In a crystal furnace the crucible stands on a ceramic stem, 22 mm in diameter and 347 mm long, which rises from the base of a vacuum closure. Please design the post that keeps this stem upright.

Heights count from the floor of a recess in the steel base, 25.1 mm in diameter. Post and stem both stand on that floor. The recess is 3.5 mm deep. At 165.5 mm the post carries a steel washer, 50 mm outside and 22.6 mm inside, on which a fibre heat plug rests. The closure round it is 74 mm in bore, and pipe ends reach in to 35 mm from the axis.

The stem is lifted out by hand for cleaning. Its top should not lean more than 2 mm. The space is pumped to 1.3 × 10⁻⁵ mbar, so no gas may stay trapped round the stem's foot. Temperature here stays below 200 °C. Quantity: 40 a year.

The post guides the stem and carries the plug's washer; the stem's own load goes straight into the base. A length of stainless tube, 25 mm outside with a 1.2 mm wall, does both. It is sawn to 165.5 mm and TIG welded to base and washer, all of the same steel, then electropolished for the vacuum.

The 22.6 mm bore gives the stem 0.6 mm of play, so it slides out by hand. Over the post's length this lets the stem's top lean by 0.6 × 347 / 165.5 = 1.3 mm, inside the 2 mm allowed. A short socket would not hold that: at 80 mm the lean would be 2.6 mm. The post's own lean comes on top of the 1.3 mm. Welding can pull the post over, so it must be held square in a jig and checked afterwards: its top may stand at most 0.3 mm to one side of its foot. That adds 0.3 × 347 / 165.5 = 0.6 mm and makes 1.9 mm in all.

The long, narrow gap round the stem would release its gas slowly. A 4 mm hole through both walls, 15 mm above the foot, vents it near its closed end. The hole lies well above the recess, so the base does not cover it.

The part in OpenSCAD (millimetres):

```openscad
// Stem socket.

$fn = 96;

FORK_TOP = 771;
CUSHION_H = 20;
LOWER_PLUG_Z = [966, 1106];
CUP_BASE_Z = FORK_TOP + CUSHION_H;
CUP_BASE_T = 10;
CUP_Z = CUP_BASE_Z + CUP_BASE_T;
SOCKET_D = 25;
SOCKET_BORE = 22.6;
SOCKET_SINK = 2;
SOCKET_VENT = 4;
SOCKET_VENT_Z = 15;
WASHER_T = 1.5;

eps = 0.01;

module ring(outside, bore, length) {
    difference() {
        cylinder(d = outside, h = length);
        translate([0, 0, -eps])
            cylinder(d = bore, h = length + 2 * eps);
    }
}

module stem_socket() {
    difference() {
        ring(SOCKET_D, SOCKET_BORE, LOWER_PLUG_Z[0] - WASHER_T - CUP_Z + SOCKET_SINK);
        translate([0, 0, SOCKET_VENT_Z])
            rotate([0, 90, 0])
                cylinder(d = SOCKET_VENT, h = SOCKET_D + 2 * eps, center = true);
    }
}

stem_socket();
```
